Bone is cut between two jaws of a compound-action rongeur, and this one holds a fixed 4.48 mm axle with a 6.5 mm head; from that axis, jaws shut and x toward the tail, its edge must meet a U-shaped edge on y = 0, 3.2 mm wide outside with its nose at x = −36.6, and its tail holds a 3.98 mm axle with a 5.5 mm head at (25.1, 7.8). At each pivot it takes in a 2.28 mm thick tongue, of 5 mm and 3.7 mm radius, centred 1.1 mm from the middle plane toward the heads, with round seats of 5.25 and 3.95 mm radius beside them, joint faces 7.5 mm apart and M2.5 × 0.35 screw threads. It opens 9° until its tail stops flat against the other jaw's, carries 610 N at the nose, 890 N at the tail and 1,500 N at the pivot, and is steam sterilised; 3,000 a year.

A thin edge and 1,500 N on a small pivot call for hard steel, so I forge the jaw in 420 stainless, mill it, harden it to about 50 HRC and grind the edge last. Each 2.3 mm slot leaves a 1.5 mm cheek on the screw head's side and a 3.7 mm one for the thread.

A disc cutter makes the slots, so their floors are arcs of 14 mm radius. The main slot runs out on the inner side, which a bite puts in tension; its corners are rounded to 0.5 mm, and its floor stands 0.45 mm off the tongue so that they clear it.

The hollow has a 1.5 mm radius and rises 2.5° toward the heel, which leaves more steel where the beak bends more. A 30° bevel outside leaves a 0.1 mm land at the nose. The rim falls away 0.4° toward the heel, so the nose touches first and still cuts when the beak flexes.

The part in CadQuery (millimetres):

```python
"""Fork jaw."""

import math
import cadquery as cq

JAW_X, LINK_X, LINK_Y = -46.5, -20.5, 3.8
OPEN = 9  # degrees that each jaw stands open
THICK = 7.5  # across the joints
KNUCKLE_R = 5
LINK_R = LINK_Y
END_GAP = 0.4
CORNER_R = 0.8  # an end mill's radius where a knuckle meets its lever
SLOT_W, SLOT_R, SLOT_GAP = 2.3, 14, 0.2  # the floor of a slot is the arc of a disc cutter
TAPPED = 3.7  # the tapped cheek is the thicker one
JAW_SLOT_A = 78
LINK_SLOT_A = 110
FLOOR_R, FLOOR_GAP = 0.5, 0.45  # the slot at the jaw pivot has round corners, and a floor that keeps them clear of the tongue
PIVOT, LINK = dict(head=6.5, bore=4.5), dict(head=5.5, bore=4)  # heads and bores
THREAD = 2.5
SOCKET = 0.5  # the journal reaches this far into the tapped cheek, so the thread carries no shear
HEAD_SUNK = 0.5
HEAD_GAP = 0.1  # round and under a head, so that it cannot pinch the fork
DRAFT = 4  # on the outer sides, from the parting
FORGED = THICK / 2 + 1  # half height at the joints, with stock for facing
TIP_X = -37
JAW_ROWS = [
    (TIP_X, -1.5, 0.4, 0.5, 0.4, 0.6), (-36.7, -1.5, 1.1, 1.1, 1, 0.6), (-36.1, -1.5, 1.9, 1.6, 1.2, 0.6),
    (-35, -1.5, 2.6, 1.9, 1.3, 0.65), (-33, -1.5, 3.4, 1.9, 1.3, 0.7), (-30, -1.5, 4.1, 1.9, 1.2, 0.7),
    (-25, -1.5, 5.1, 1.9, 1.1, 0.75), (-20, -1.5, 5.9, 2, 1, 0.8), (-15, -1.5, 6.8, 2.8, 1, 0.85),
    (-10, -1.5, 7.7, 3.5, 1.2, 0.85), (-5, -1.5, 8.5, 4.3, 1.5, 0.8), (0, -1.5, 9.2, FORGED, 1.6, 0.8),
    (7, -0.5, 10.2, FORGED, 1.6, 0.8), (15, 0.8, 11.3, FORGED, 1.6, 0.8), (23, 2.1, 12.8, FORGED, 1.6, 0.8),
    (32, 3.5, 14.2, FORGED, 1.6, 0.8)]
SCALLOP_R, SCALLOP_A = 20, 40
JAW_SCALLOP = (12.7, 6)
WINDOW_X, WINDOW_Y, WINDOW_R, LIP_A = -13.2, -6.2, 8.5, 3
SET_A = 0.4  # each rim falls away toward its heel: the noses meet first, the rest as the beaks flex
CUP_FRONT, CUP_L, CUP_R = -35, 14.5, 1.5
CUP_A = 2.5  # the cup is a spoon, CUP_R deep at the nose and rising toward the heel
LAND, BEVEL_A, BEVEL_H = 0.1, 30, 1  # cutting land at the nose, between the cup and the outside bevel


def polar(length, angle):
    a = math.radians(angle)
    return cq.Vector(length * math.cos(a), length * math.sin(a))


def opened(x, y):
    """A point of the tail, given as the jaw stands open, turned to its place with the jaws shut."""
    return polar(x, OPEN) + polar(y, OPEN + 90)


PIVOT_AT = cq.Vector(0, 0)
TAIL_X = LINK_X - JAW_X
JAW_LINK = opened(TAIL_X, LINK_Y)
RIM_R = CUP_R + LAND
NOSE = cq.Vector(CUP_FRONT - RIM_R, 0)
FACE = THICK / 2
SLOT_Z = TAPPED + SLOT_W / 2 - FACE  # slots lie this far toward the screw heads
SHOULDER = FACE - TAPPED + SOCKET


def slot_centre(pivot, radius, angle, gap=SLOT_GAP):
    return pivot - polar(SLOT_R - radius - gap, angle)


JAW_SLOT = slot_centre(PIVOT_AT, KNUCKLE_R, JAW_SLOT_A + OPEN, FLOOR_GAP)
LINK_SLOT = slot_centre(JAW_LINK, LINK_R, LINK_SLOT_A + OPEN)


def even(rows, count=48):
    """Rows at even steps, on smooth curves through the given ones."""
    pairs = list(zip(rows, rows[1:]))
    steps = [math.dist(a[:4], b[:4]) for a, b in pairs]
    rates = [[(v - u) / step for u, v in zip(a, b)] for (a, b), step in zip(pairs, steps)]
    slopes = [rates[0]]
    for a, b in zip(rates, rates[1:]):
        slopes.append([2 * p * q / (p + q) if p * q > 0 else 0 for p, q in zip(a, b)])
    slopes.append(rates[-1])
    marks = [0]
    for step in steps:
        marks.append(marks[-1] + step)
    for i in range(count):
        s = marks[-1] * i / (count - 1)
        k = min(sum(mark <= s for mark in marks), len(steps)) - 1
        t = (s - marks[k]) / steps[k]
        yield [a + t * t * (3 - 2 * t) * (b - a) + steps[k] * t * (1 - t) * ((1 - t) * p - t * q)
               for a, b, p, q in zip(rows[k], rows[k + 1], slopes[k], slopes[k + 1])]


def jaw_form():
    """A lever as forged: crowned and drafted from its middle plane, with a scallop on both outer edges."""
    sections = []
    for x, inner, outer, high, crown, full in even(JAW_ROWS):
        lean = high * math.tan(math.radians(DRAFT))
        y1, z1 = outer - lean * full, high * full
        y2 = outer - crown + (crown - lean) * full
        section = (
            cq.Workplane("YZ", origin=(x, 0, 0))
            .moveTo(outer, 0)
            .bezier([(y1, z1), (y2, high), (outer - crown, high)], includeCurrent=True)
            .lineTo(inner + 1.5 * lean, high)
            .lineTo(inner, 0)
            .lineTo(inner + 1.5 * lean, -high)
            .lineTo(outer - crown, -high)
            .bezier([(y2, -high), (y1, -z1), (outer, 0)], includeCurrent=True)
            .close()
        )
        sections.append(section.val())
    scallop = (
        cq.Workplane("XZ", origin=(0, THICK, SCALLOP_R))
        .circle(SCALLOP_R)
        .extrude(2 * THICK)
        .rotate((0, 0, 0), (1, 0, 0), -SCALLOP_A)
        .translate((*JAW_SCALLOP, FACE))
        .rotate((0, 0, 0), (0, 0, 1), OPEN)
    )
    return cq.Workplane(obj=cq.Solid.makeLoft(sections)).cut(scallop).cut(scallop.mirror("XY"))


def jaw_outline():
    """Milled faces of a jaw, with a round knuckle at the jaw pivot."""
    end, far = TAIL_X - END_GAP / 2, 16
    heel, toe = polar(-KNUCKLE_R, -LIP_A), polar(KNUCKLE_R, OPEN)
    belly = opened(TAIL_X, 0)
    notch = opened(end, LINK_Y + math.sqrt(LINK_R**2 - (END_GAP / 2) ** 2))
    top = opened(end, far)
    corners = [heel, toe, notch]
    window = cq.Workplane(origin=(WINDOW_X, WINDOW_Y, 0)).cylinder(2 * THICK, WINDOW_R)
    return (
        cq.Workplane(origin=(0, 0, -FACE))
        .polyline([
            (TIP_X - 3, far),
            NOSE - polar(3, SET_A),
            NOSE + polar(WINDOW_X - NOSE.x, SET_A),
            polar(WINDOW_X, -LIP_A),
            heel,
        ])
        .threePointArc((0, -KNUCKLE_R), toe)
        .lineTo(belly.x, belly.y)
        .threePointArc(opened(TAIL_X + LINK_R, LINK_Y), notch)
        .lineTo(top.x, top.y)
        .close()
        .extrude(THICK)
        .edges("|Z")
        .filter(lambda e: any((e.Center() - corner).Length < 0.001 for corner in corners))
        .fillet(CORNER_R)
        .cut(window)
    )


def cut_fork(body, pivot, screw, slot_at, floor_r=0):
    """Cut a fork: the slot, and the thread, bore and counterbore of its screw."""
    slot = cq.Workplane(origin=(slot_at.x, slot_at.y, -SLOT_Z)).cylinder(SLOT_W, SLOT_R)
    if floor_r:
        slot = slot.edges("%CIRCLE").fillet(floor_r)
    body = body.cut(slot)
    for diameter, depth in ((THREAD, THICK), (screw["bore"], FACE + SHOULDER), (screw["head"] + 2 * HEAD_GAP, HEAD_SUNK + HEAD_GAP)):
        body = body.cut(cq.Workplane(origin=(pivot.x, pivot.y, -FACE)).circle(diameter / 2).extrude(depth))
    return body


def set_rim(tool):
    """Turn a tool about the nose, to the set of the rim."""
    return tool.rotate((NOSE.x, 0, 0), (NOSE.x, 0, 1), SET_A)


def jaw():
    """A jaw with its cup and the bevel round the rim."""
    c = CUP_R * math.sqrt(0.5)
    cup = (
        cq.Workplane("XY")
        .moveTo(-CUP_R, 0)
        .threePointArc((-c, -c), (0, -CUP_R))
        .lineTo(CUP_L, -CUP_R)
        .threePointArc((CUP_L + c, -c), (CUP_L + CUP_R, 0))
        .close()
        .revolve(360, (0, 0, 0), (1, 0, 0))
        .rotate((0, 0, 0), (0, 0, 1), -CUP_A)
        .translate((CUP_FRONT, 0, 0))
    )
    beak = (
        cq.Workplane("ZX", origin=(CUP_FRONT / 2, 0, 0))
        .slot2D(-CUP_FRONT + 2 * RIM_R, 2 * RIM_R, 90)
        .extrude(BEVEL_H, taper=-BEVEL_A)
    )
    bevel = (
        cq.Workplane(origin=(WINDOW_X + TIP_X, 0, 0))
        .box(-TIP_X, BEVEL_H, THICK, centered=(False, False, True))
        .cut(beak)
    )
    return (
        jaw_form()
        .union(cq.Workplane().cylinder(THICK + 0.5, KNUCKLE_R + 1.5))
        .intersect(jaw_outline())
        .cut(set_rim(cup))
        .cut(set_rim(bevel))
    )


part = jaw()
part = cut_fork(part, PIVOT_AT, PIVOT, JAW_SLOT, FLOOR_R)
part = cut_fork(part, JAW_LINK, LINK, LINK_SLOT)

result = part
```
